This rear housing hangs a two-pole 63 A, 250 V contactor on a TH35 rail and encloses its contacts and arcs; we need 200,000 a year, at most 36 mm wide. Measured from the rail's face and middle, the poles run on lines 4 mm left and 8 mm right. Their copper strips' backs lie 12.5 mm forward, the chassis deck rests 15 mm forward, and the carrier's 10 by 4 mm feet rest 1 mm behind the face. Wires of 25 mm², stripped 14 mm, enter 41.5 mm above and 43 mm below. On the left, an accessory has 2.8 mm square pegs, 2 long, 13.2 forward and 15.2 above and below, and clips, 9 long, 1.3 behind, 29.2 above and 36.4 below. It is driven through the housing's side by a socket in the carrier, which stands 12 mm forward, level with the rail's middle, and moves 2.9 mm forward. A sprung latch catches the lower lip, a cover snaps on in front, and 60 N on a lever 67 mm forward pulls the upper lip with 60 × 67 / 35 = 115 N.

The housing must hold the rail, part two live poles and let arc gas out at the ends. I mould it in flame-retardant PA6, because a metal foot would bring metal near live parts. Side slides form the hooks and accessory sockets, and another the latch's T-groove.

Two hooks, each 6 mm wide, reach 2.2 mm behind the upper lip; they are to be tested at 115 N. An unbroken wall, at least 1 mm thick, separates the pole chambers. The carrier's feet sink below the chamber floor, so a keel stands 2.5 mm into the rail's hollow and leaves 1.5 mm of plastic behind them.

The wire stops lie 26.1 mm from the middle. That leaves 41.5 - 26.1 = 15.4 mm at the upper mouth, enough for the 14 mm stripped end. A 1.8 mm slot in each stop lets gas pass outward. The clip sockets are 3.1 mm square and 9.5 deep, which clears the 2.8 by 9 mm clips.

CAD program (FreeCAD, mm):

```python
"""Base.

x runs from the back to the front, with the rail's face at x = 5; y runs to the right, seen from the front, and z up from the rail's middle.
"""

import math

import FreeCAD as App
import Part
from FreeCAD import Vector

BOTH = (1, -1)
WALL = 1.2
DRAFT = 0.55
PLAY = 0.2
HALF, TOP, BOTTOM = 17.9, 41.5, -43  # two modules, DIN 43880
RAIL_X, RAIL_Z, RAIL_SLOT = 5, 17.7, 1.2  # foot for rail TH35, IEC 60715
HOOK_TIP, HOOK_W, KEEL_X, KEEL_Z = (2.4, 15.3), 6, 2.5, 3.5
INSIDE = HALF - WALL
FLOOR = 6.5
SKIRT_X, SLANT_X, SLANT, NOTCH_Y, NOTCH_Z = 6.3, 27.3, 0.28, -10.65, 34
STEP_RISE = 0.35  # the seam's steps lean 3 to 5 degrees, where the cover's tool shuts steel on steel
SEAM_STEPS = [(35.2, NOTCH_Z - 0.1), (35.2, 31), (37.6, 30.8), (37.6, 29.3), (40.2, 29.1)]
SEAM_X = SEAM_STEPS[-1][0]
BARB_X, BARB_Y, BARB_W, BARB_L, BARB_H = 9, 14.7, 2.6, 3, 0.7
CLIP_X, CLIP_Z, CLIP_DEPTH, SOCKET = 3.7, (29.2, -36.4), 9.5, 3.1
POCKET_X, POCKET_Z, POCKET_DEPTH, DRIVE_SLOT = 18.2, 15.2, 2.2, (15.3, 23.6)
GAUGES = [(13.6, 37.3, 14), (31.7, 31.4, 10)]  # x, z and length of the stripping gauges
LATCH_X = (1.4, RAIL_X - RAIL_SLOT)
LATCH_W = 10.4
WING_X = 2.5
WING_W = 13
LATCH_SEATS = (-32, -21)
STOP_X, STOP_Z, STOP_DEPTH, WEDGE_H, WEDGE_Y = 4.2, -39, 5.1, 0.7, 3.6
MID = 2
PITCH = 12
SCREW_Z = 31.2
POLES = (MID - PITCH / 2, MID + PITCH / 2)
COPPER = 2.5
DECK = 20
DECK_END = 26.1
FIN_Z = 22.5
STRIP_X = DECK - COPPER
CAGE = dict(wall=1.5, length=9.6, opening=7)
CHUTE_Z = (11.8, 19.8)
FOOT_X = 4
CARRIER_T = 4
LOOP_W = 10
ARM_Y = 16.2
STOP_SCREW = (2.2, 4.5, 4.2, 1.8)
PILOT = 1.8
LATCH_SPRING = (3, LATCH_SEATS[1] - LATCH_SEATS[0])


def span(middle, size):
    return middle - size / 2, middle + size / 2


def symmetric(points):
    """Half an outline, completed about its first axis."""
    return points + [(a, -b) for a, b in reversed(points)]


TONGUE_Z = span(SCREW_Z, CAGE["length"] + 1)


def wedge(x, y, z, draft=0):
    """A block that narrows from y[0] to y[1]."""
    inset = abs(y[1] - y[0]) * math.tan(math.radians(draft))
    (y1, a), (y2, b) = sorted(zip(y, (0, inset)))
    x1, x2 = sorted(x)
    z1, z2 = sorted(z)
    return Part.makeWedge(x1 + a, y1, z1 + a, z1 + b, x1 + b,
                          x2 - a, y2, z2 - a, z2 - b, x2 - b)


def block(x, y, z, draft=0):
    """A rib or pocket that narrows from x[0] to x[1]."""
    return wedge(z, x, y, draft).rotated(Vector(0, 0, 0), Vector(1, 1, 1), 240)


def profile(points, y):
    """An outline in x and z, extruded from y[0] to y[1]."""
    outline = Part.makePolygon([Vector(a, y[0], b) for a, b in points + points[:1]])
    return Part.Face(outline).extrude(Vector(0, y[1] - y[0], 0))


def seam():
    """The line on which base and cover meet, from top to bottom."""
    ends = []
    for s, z in ((1, TOP - WALL), (-1, -BOTTOM - WALL)):
        line = [(SKIRT_X, z), (SLANT_X - SLANT * (z - NOTCH_Z), z - 0.2),
                (SLANT_X - SLANT * STEP_RISE, NOTCH_Z + STEP_RISE), *SEAM_STEPS]
        ends.append([(a, s * b) for a, b in line])
    return ends[0] + ends[1][::-1]


def latch_groove():
    """A T-groove, with two channels for the latch's wedges."""
    floor, neck = LATCH_X[1] + 0.35, LATCH_W / 2 + 0.4
    sections = [((-1, floor), (-neck, neck)), ((WING_X - 0.35, floor), span(0, WING_W + 0.8))]
    sections += [((WING_X, floor + WEDGE_H), (side * (WEDGE_Y - 0.4), side * neck)) for side in BOTH]
    return [wedge(y, (BOTTOM, -RAIL_Z + 0.5), x, DRAFT).rotated(Vector(0, 0, 0), Vector(1, 1, 1), 120)
            for x, y in sections]


def side_openings():
    """What an accessory clips into and is driven through."""
    openings = []
    for side in BOTH:
        for z in CLIP_Z:
            openings.append(wedge(span(CLIP_X, SOCKET), (side * HALF, side * (HALF - CLIP_DEPTH)),
                                  span(z, SOCKET), DRAFT))
    for s in BOTH:
        for size, depth, taper in ((SOCKET - 0.2, POCKET_DEPTH, 0), (SOCKET + 0.6, 0.6, 45)):
            openings.append(wedge(span(POCKET_X, size), (-HALF, depth - HALF), span(s * POCKET_Z, size), taper))
    openings.append(block(DRIVE_SLOT, (-HALF, -ARM_Y), span(0, SOCKET - 0.1)))
    return openings


outline = [(1.8, TOP), (SKIRT_X, TOP), *seam(), (SKIRT_X, BOTTOM), (0, BOTTOM), (0, -RAIL_Z - 0.05),
           *symmetric([(RAIL_X, -RAIL_Z), (RAIL_X, -KEEL_Z - 0.05), (KEEL_X, -KEEL_Z)]),
           (RAIL_X - RAIL_SLOT, RAIL_Z), HOOK_TIP]
points = [Vector(x, -HALF, z) for x, z in outline]
hook = Part.Arc(points[-1], Vector(0.1, -HALF, 29), points[0]).toShape()
base = Part.Face(Part.Wire(Part.makePolygon(points).Edges + [hook])).extrude(Vector(0, 2 * HALF, 0))

# Pole chambers, side lanes and the chassis's room
deep, shallow, through = (SEAM_X, FLOOR), (SEAM_X, DECK), (BOTTOM - 1, TOP + 1)
base = base.fuse(block((DECK, SEAM_X), span(MID, 4), (BOTTOM + 1.7, TOP - 1.7), DRAFT))
cuts = []
for y in POLES:
    cuts.append(block(deep, span(y, PITCH - 1), through, DRAFT))
    cuts.append(block((FLOOR, FOOT_X), span(y, LOOP_W + 0.3), span(0, CARRIER_T + 0.5)))
for lane in ((-INSIDE, MID - PITCH - 0.5), (MID + PITCH + 0.5, INSIDE)):
    cuts.append(block(deep, lane, (BOTTOM + 2.4, TOP - 2.4), DRAFT))
    cuts.append(block((FLOOR, FOOT_X), (lane[0] + 0.35, lane[1] - 0.35), span(0, CARRIER_T + 0.5)))
cuts.append(block(shallow, (-INSIDE, INSIDE), (-FIN_Z, FIN_Z), DRAFT))
for y in ((NOTCH_Y - 0.4, POLES[0]), (POLES[1], INSIDE)):
    cuts.append(block(shallow, y, through, DRAFT))
base = base.cut(cuts)

# Guides for carrier and chutes, vented wire stops, and the cages' rests and guides
ribs = []
for y, s, side in [(y, s, side) for y in POLES for s in BOTH for side in BOTH]:
    wall = y + side * PITCH / 2
    for z, reach in ((CARRIER_T / 2 + 0.8, 4.1), (CHUTE_Z[0] - 0.6, 3.3), (CHUTE_Z[1] + 0.6, 4.1)):
        ribs.append(block((FLOOR, STRIP_X - 0.5), (wall, y + side * reach), span(s * z, 1.1), DRAFT))
    ribs.append(block((FLOOR, STRIP_X), (wall, y + side * 0.9), (s * (DECK_END - WALL), s * DECK_END), DRAFT))
    ribs.append(block((FLOOR, STRIP_X - CAGE["opening"] - CAGE["wall"]), span(y + side * 2, 1), span(s * SCREW_Z, 5)))
    ribs.append(block((FLOOR, DECK - 0.5), (wall, y + side * 3.6), span(s * (TONGUE_Z[1] + 0.4), WALL), DRAFT))
for s, z in ((1, TOP - WALL), (-1, BOTTOM + WALL)):
    for side in BOTH:
        ribs.append(profile([(BARB_X, z - s * 0.2), (BARB_X, z + s * BARB_H), (BARB_X + 0.8, z + s * BARB_H),
                             (BARB_X + BARB_L, z - s * 0.2)], span(side * BARB_Y, BARB_W)))
base = base.fuse(ribs)

# Cored feet, and the latch's groove, spring pocket and stop boss
cored, inner, outer = (0, RAIL_X), 8.2, HALF - 1.5
cuts = [block(cored, span(0, 2 * (HALF - HOOK_W)), (KEEL_Z + 1, RAIL_Z + 0.1), DRAFT),
        block(cored, span(0, 2 * (inner - WALL)), (RAIL_Z + 1.5, TOP - 1.5), DRAFT)]
for side in BOTH:
    for z, low, high in ((CLIP_Z[0], RAIL_Z, TOP), (CLIP_Z[1], BOTTOM, -RAIL_Z)):
        for pocket in ((low + 1.5, z - 2.8), (z + 2.8, high - 1.5)):
            cuts.append(block(cored, (side * inner, side * outer), pocket, DRAFT))
cuts += latch_groove()
cuts.append(block((LATCH_X[1], RAIL_X + 0.4), span(0, LATCH_SPRING[0] + 0.3), (LATCH_SEATS[0], LATCH_SEATS[1] + 0.5)))
base = base.cut(cuts)
boss_h = STOP_X + STOP_DEPTH + 1 - FLOOR
base = base.fuse(Part.makeCone(2.5, 2.5 - boss_h * math.tan(math.radians(DRAFT)), boss_h,
                               Vector(FLOOR, 0, STOP_Z), Vector(1, 0, 0)))
base = base.cut([
    Part.makeCylinder(STOP_SCREW[2] / 2 + PLAY, STOP_X - WING_X, Vector(WING_X, 0, STOP_Z), Vector(1, 0, 0)),
    Part.makeCylinder(PILOT / 2, STOP_DEPTH, Vector(STOP_X, 0, STOP_Z), Vector(1, 0, 0)),
])

# Sockets, drive slot and stripping gauges in the sides
base = base.fuse([block((FLOOR, POCKET_X + 2.6), (-INSIDE - 0.5, POCKET_DEPTH + 1 - HALF),
                        span(s * POCKET_Z, 5.4), DRAFT) for s in BOTH])
cuts = side_openings()
for x, z, length in GAUGES:
    cuts.append(block(span(x, 1.8), span(-HALF, 0.5), (z - length, z)))
    cuts.append(block(span(x, 3.5), span(-HALF, 0.5), (z, z + 3.2)))
    for end, way in ((z, -1), (z - length, 1)):
        cuts.append(block(span(x - 2.7, 1.4), span(-HALF, 0.3), span(end, 0.3)))
        cuts.append(block(span(x - 2.7, 0.3), span(-HALF, 0.3), (end, end + way * 0.3 * length)))
base = base.cut(cuts)

result = base.removeSplitter()
Part.show(result)
```
